We need a hand grip for the end of a drill's feed handle. The handle is a round steel bar, 12.7 mm across, with a flat end, chamfered 0.4 mm all round; the last 20 mm are knurled. Taking the bar's end as datum, the grip may cover up to 100 mm of it.

The operator pulls sideways with up to 200 N, often in oily gloves, and also pushes the handle towards the drill's side and pulls it away to change the feed. The grip must not turn or creep off, and the bar's end must not be felt through it. It is pushed on by hand at the bench, without glue. Each drill has three, so we use 4,500 a year.

A soft grip holds itself on if it is stretched, so this one is injection moulded in TPE with a 12 mm bore for the 12.7 mm bar. The 6% stretch presses it into the knurl, with no glue or screw.

It is 82 mm long, about a palm's width. It swells from 15.6 mm at the mouth to 22.5 mm towards the outer end, so a pulling hand meets a thicker part and does not slide off. Six shallow flutes at the outer end give oily fingers an edge. The closed end is 5 mm thick and covers the bar's rim.

The mould parts along the axis, and a side core forms the blind bore. The wall is 1.8 mm at the mouth, thin enough to stretch over the bar when the grip is pushed on.

CAD program (CadQuery, mm):

```python
"""Grip. Z is the bar's axis and points to the closed end; the bar's end, the brief's datum, lies at z = ARM_L - 5 = 178."""

import cadquery as cq

ARM_L = 183
GRIP_Z = ARM_L - 82
GRIP_D = 22.5
GRIP_BORE = 12

grip = (
    cq.Workplane("XZ")
    .moveTo(GRIP_D / 2 - 0.4, ARM_L - 2)
    .lineTo(GRIP_D / 2 - 2.4, ARM_L)
    .lineTo(0, ARM_L)
    .lineTo(0, ARM_L - 5)
    .lineTo(GRIP_BORE / 2, ARM_L - 5)
    .lineTo(GRIP_BORE / 2, GRIP_Z)
    .lineTo(7.8, GRIP_Z)
    .lineTo(9.5, GRIP_Z + 23)
    .threePointArc((GRIP_D / 2, GRIP_Z + 60), (GRIP_D / 2 - 0.4, ARM_L - 2))
    .close()
    .revolve(360, (0, 0, 0), (0, 1, 0))
)

# flutes
flute = cq.Solid.makeCone(1, 3.2, 12)
flutes = (
    cq.Workplane("XY", origin=(0, 0, ARM_L - 5 - 12 / 2))
    .polarArray(GRIP_D / 2 + 1.2, 0, 360, 6)
    .eachpoint(lambda loc: flute.moved(loc))
)

result = grip.cut(flutes)
```
